We need the top half of a small quadcopter's body and its four arms. Datum: centre of the joint with the lower shell; x left, y tailward, z up.

Screws, 1.4 × 4 mm, come from below at (±14.5, ±13.1), with their heads seated at z −1.8. The lower shell has round seats there, 3 mm across and 0.8 deep. Motors 6 mm across stand at (±25, ±25) and reach z 8.2. A guard collar, 8.3 mm over its ribs and 2.8 deep, centres round each motor at the joint.

A battery hatch fills the top from y −4.35, above z 4.6; behind y 16.2 its edge falls to z 0 at y 20.3. Its 1.8 mm axle lies at y −8.5, z 9.1 in open-topped forks and must not rise out. The 18 mm wide battery slides in from the tail, underside at z 1. A colour band covers y −18.6 to −7.4, with pegs at (±4.5, −13). A nose cap closes the front at y −18.6; its two upper hooks, at x ±3.3, reach z 9 behind a rim 1 mm thick.

Each motor lifts up to 0.12 N. Quantity: 200,000 a year.

The hatch opening takes away most of the roof, which leaves two side rails. A bar 1.5 mm wide ties them near the tail. Its top is at z 1, level with the battery's underside, so the battery slides over it.

The shell is ABS, moulded with 1 mm body walls and 0.95 mm arms. The nose opening runs down to the joint and all others face up or down, so the mould needs no slides.

Above the axle a flat land at z 10.05 closes the forks with 0.05 mm to spare. The hinge therefore needs no clip. A tongue 7.7 mm wide runs on past the hatch's front seam.

Rings of 8.2 mm round the motors, 2.7 high, centre the guard collars. The screw bosses run into the arm walls and end in 3 mm spigots that locate the lower shell. Their pilot holes stop inside the arm, so no screw shows on top.

CAD program (build123d, mm):

```python
"""Upper shell."""

import functools
import math
from build123d import *

PITCH = 50
CORNERS = ((1, -1), (-1, -1), (-1, 1), (1, 1))  # front left, front right, rear right, rear left
MOTOR_AT = [(sx * PITCH / 2, sy * PITCH / 2) for sx, sy in CORNERS]
MOTOR_R = PITCH / math.sqrt(2)
WALL = 1.0
THIN_WALL = 0.95  # arms, belly, hatch and under the bands
DRAFT, RIB_DRAFT = 1.0, 0.6
SEAM = 0.1
PLAY = 0.12  # on each side of mouldings that go into each other
OVERRUN = 0.4  # lofts run on past the parting plane and are cut there
BARREL = ((-20, 12.2, 10.8, 10.4, 2.4), (-2, 12.8, 12.5, 11.3, 2.7), (24, 13.6, 12.9, 11.3, 3.1))
SHELL_FRONT = -18.6
SHELL_REAR = 21.75
TAIL_R = 2.0
FLANGE = 2.3  # depth of the rim that holds the nose
BAND_END = -7.4
BAND_SEAT = 0.5
BAND_PEGS = ((4.5, -13), (-4.5, -13))
PEG_D = 1.6
REAR_BAND_FRONT, REAR_BAND_END = 16.2, 23
HATCH_FRONT, HATCH_SEAM = -4.35, 0.2
HATCH_SILL = 4.6
DOOR_LINE = ((REAR_BAND_FRONT, HATCH_SILL), (18.6, 3.6), (20.3, 0))
TIE_Y = (18.5, 20)  # cross bar between the upper shell's rails
TONGUE_W, TONGUE_END = 7.7, -2.7
HINGE_Y, HINGE_Z = -8.5, 9.1  # under the front band
AXLE_D, AXLE_PLAY = 1.8, 0.1
HOOK_X = (4.4, 5.7, 7.8)
ARM = ((14, 4.05, 4.6, 3.9), (33.5, 2.9, 2.4, 3.7))
ARM_FULL = {1: 2.3, -1: 3.2}
RING_D, RING_H = 8.2, 2.7
MOTOR_D = 6
PILOT_D = 1.1
PILOT_DEPTH = 3.7
BOSS_D = 3.3
ARM_SCREW_ALONG, ARM_SCREW_ASIDE = 19.5, 1.0
SPIGOT_D = 3.0
SPIGOT_L = 0.8
AXLE_ROOF = HINGE_Z + (AXLE_D + AXLE_PLAY) / 2
ARM_SCREWS = [(sx * (ARM_SCREW_ALONG + ARM_SCREW_ASIDE) / math.sqrt(2), sy * (ARM_SCREW_ALONG - ARM_SCREW_ASIDE) / math.sqrt(2)) for sx, sy in CORNERS]
UP = (Align.CENTER, Align.CENTER, Align.MIN)


def slope(degrees):
    return math.tan(math.radians(degrees))


def heading(corner, angle):
    """A direction of the rear left corner, carried over to another corner."""
    return math.degrees(math.atan2(corner[1] * math.sin(math.radians(angle)), corner[0] * math.cos(math.radians(angle))))


def bow(half, height, fullness, start=0.0, draft=0.0):
    """Control points of half a section; fullness 2 is an ellipse, 3 is squarer."""
    k = (8 * 2 ** (-1 / fullness) - 4) / 3
    right = [(half, start), (half - abs(k * height) * slope(draft), k * height), (k * half, height)]
    return right + [(-x, z) for x, z in reversed(right)]


BOW_KNOTS = (0, 0, 0, 0, 0.5, 0.5, 1, 1, 1, 1)


def arch(plane, half, height, fullness):
    """Half a section on a plane, closed just past the parting."""
    points = bow(half, height, fullness, -math.copysign(OVERRUN, height), DRAFT)
    with BuildSketch(plane) as section:
        with BuildLine():
            BSpline(points, BOW_KNOTS, 3)
            Line(points[-1], points[0])
        make_face()
    return section.sketch


def prism(plane, points, width):
    """A polygon on a plane, drawn out equally to both sides."""
    with BuildPart() as part:
        with BuildSketch(plane):
            with BuildLine():
                Polyline(*points, close=True)
            make_face()
        extrude(amount=width / 2, both=True)
    return part.part


def slab(y0, y1, side, start=0.0, draft=RIB_DRAFT):
    """What lies between two cross planes on one side of the parting, with draft."""
    far = 16
    lean = far * slope(draft)
    return prism(Plane.YZ, [(y0, side * start), (y1, side * start), (y1 - lean, side * far), (y0 + lean, side * far)], 40)


@functools.cache
def hull(side, inset):
    """The barrel above (1) or below (-1) the parting, so far inside its skin."""
    with BuildPart() as part:
        loft([arch(Plane.XZ.offset(-y), half - inset, side * ((crown if side > 0 else belly) - inset), full) for y, half, crown, belly, full in BARREL])
    return part.part


@functools.cache
def barrel(side, inset, y0, y1, start=0.0, tail=0.0, nose=0.0):
    """A length of the barrel; tail rounds its rear edge, and nose its front edge."""
    with BuildPart() as part:
        add(hull(side, inset))
        add(slab(y0, y1, side, start), mode=Mode.INTERSECT)
        for end, radius in ((-1, tail), (0, nose)):
            if radius:
                fillet(part.faces().sort_by(Axis.Y)[end].edges().sort_by(SortBy.LENGTH)[-1], radius)
    return part.part


def room(side, inset, y0, y1, tail=0.0):
    """A length of the barrel that is open at the parting."""
    return barrel(side, inset, y0, y1, -OVERRUN / 2, tail)


@functools.cache
def arm(side, inset, end=ARM[1][0]):
    """Half an arm along x, so far inside its skin."""
    root, tip = ARM
    rows = [[a + (b - a) * (x - root[0]) / (tip[0] - root[0]) for a, b in zip(root, tip)] for x in (root[0] - 2, end)]
    with BuildPart() as part:
        loft([arch(Plane.YZ.offset(x - k * inset), half - inset, side * ((high if side > 0 else deep) - inset), ARM_FULL[side]) for k, (x, half, high, deep) in zip((1, 0), rows)], ruled=True)
    return part.part


def arms(side, inset, end=ARM[1][0]):
    return [Rot(0, 0, heading(corner, 45)) * arm(side, inset, end) for corner in CORNERS]


def turned(points):
    """A profile of radii and heights, revolved about z."""
    with BuildPart() as part:
        with BuildSketch(Plane.XZ):
            with BuildLine():
                Polyline(*points, close=True)
            make_face()
        revolve(axis=Axis.Z)
    return part.part


def post(d, z0, z1, draft=RIB_DRAFT):
    """A round post or core pin, d across at z0, that tapers toward z1."""
    return turned([(0, z0), (d / 2, z0), (d / 2 - abs(z1 - z0) * slope(draft), z1), (0, z1)])


def pilot(z, depth):
    """A drafted hole for a tapping screw, from z up (+) or down (-), with a lead-in."""
    way, r = math.copysign(1, depth), PILOT_D / 2 + 0.03
    return turned([(0, z - way), (r + 0.12, z - way), (r + 0.12, z), (r, z + way * 0.2), (r - abs(depth) * slope(DRAFT), z + depth), (0, z + depth)])


def door(gap):
    """The room of the hatch and its rear band, drawn in by a gap."""
    front = HATCH_FRONT + gap
    sill = [(y + gap * (z < HATCH_SILL), z + gap) for y, z in DOOR_LINE]
    if not gap:
        sill.append((sill[-1][0], -1))
    return prism(Plane.YZ, [(front, HATCH_SILL + gap), *sill, (30, sill[-1][1]), (30, 16), (front + math.copysign(0.12, gap - SEAM / 2), 16)], 40)


def tongue():
    """The room of the fixed shell's tongue, which enters the hatch's notch."""
    return prism(Plane.YZ, [(HATCH_FRONT - 1, HINGE_Z), (TONGUE_END + 0.05, HINGE_Z), (TONGUE_END - 0.05, 16), (HATCH_FRONT - 1, 16)], TONGUE_W)


def side_seams():
    """The hatch's front seam runs on down both sides as a groove."""
    with BuildPart() as part:
        add(prism(Plane.YZ, [(HATCH_FRONT + 0.04, -1), (HATCH_FRONT + HATCH_SEAM, -1), (HATCH_FRONT + HATCH_SEAM + 0.1, HATCH_SILL + 0.5), (HATCH_FRONT - 0.04, HATCH_SILL + 0.5)], 40))
        add(hull(1, HATCH_SEAM), mode=Mode.SUBTRACT)
    return part.part


def shell_room(side):
    """The hollow of one shell: barrel, band seat, nose opening and arms."""
    rear = (SHELL_REAR - WALL, TAIL_R - WALL) if side < 0 else (REAR_BAND_END, 0.0)
    with BuildPart() as part:
        add(room(side, WALL if side > 0 else THIN_WALL, BAND_END + WALL, *rear))
        add(room(side, BAND_SEAT + THIN_WALL, SHELL_FRONT + WALL, BAND_END + 2 * WALL))
        add(room(side, FLANGE, SHELL_FRONT - WALL, SHELL_FRONT + 2 * WALL))
        add(arms(side, THIN_WALL, MOTOR_R - RING_D / 2))
    return part.part


land = AXLE_D + 4 * PLAY
with BuildPart() as hollow:
    add(shell_room(1))
    with Locations((0, HINGE_Y, AXLE_ROOF)):  # flat land over the hatch's axle, open toward the tail
        Box(2 * HOOK_X[1], land, 2, align=UP, mode=Mode.SUBTRACT)
        with Locations((0, -land / 2, 0)):
            Box(2 * (HOOK_X[1] + 2 * PLAY), 2 * land, 2, align=(Align.CENTER, Align.MIN, Align.MAX))
    for (x, y), (sx, sy) in zip(ARM_SCREWS, CORNERS):  # screw bosses, each run into the arm's wall
        with BuildSketch(Plane.XY.offset(-1)):
            with Locations(Location((x + sx * 0.7, y - sy * 0.7), heading((sx, sy), -45))):
                SlotOverall(BOSS_D + 2, BOSS_D)
        extrude(amount=6, taper=-RIB_DRAFT, mode=Mode.SUBTRACT)
with BuildPart() as opening:
    add(door(0))
    add(tongue(), mode=Mode.SUBTRACT)
with BuildPart() as shell:
    add(barrel(1, 0, BAND_END, SHELL_REAR))
    add(opening.part, mode=Mode.SUBTRACT)
    add(side_seams(), mode=Mode.SUBTRACT)
    add(barrel(1, BAND_SEAT, SHELL_FRONT, BAND_END + WALL / 2))
    add(arms(1, 0))
    split(bisect_by=Plane.XY, keep=Keep.TOP)
    with Locations(*MOTOR_AT):  # motor rings
        add(turned([(0, 0), (RING_D / 2, 0), (RING_D / 2, RING_H - 0.3), (RING_D / 2 - 0.3, RING_H), (0, RING_H)]))
    add(hollow.part, mode=Mode.SUBTRACT)
    with Locations(*MOTOR_AT):
        add(turned([(0, -1), (MOTOR_D / 2 + 0.3, -1), (MOTOR_D / 2 + 0.3, 0), (MOTOR_D / 2 + PLAY, 0.3), (MOTOR_D / 2 + 0.07, RING_H + 1), (0, RING_H + 1)]), mode=Mode.SUBTRACT)
    with Locations((0, sum(TIE_Y) / 2, 0)):  # tie between the rails, level with the battery's underside
        Box(2 * (BARREL[2][1] - WALL + 0.2), TIE_Y[1] - TIE_Y[0], WALL, align=UP)
    with Locations(*ARM_SCREWS):  # spigots that locate the lower shell, and pilot holes
        add(post(SPIGOT_D, 0, -SPIGOT_L, 8))
        add(pilot(-SPIGOT_L, PILOT_DEPTH), mode=Mode.SUBTRACT)
    with Locations(*BAND_PEGS):
        add(post(PEG_D, 7, 14, 0), mode=Mode.SUBTRACT)

result = shell.part
```
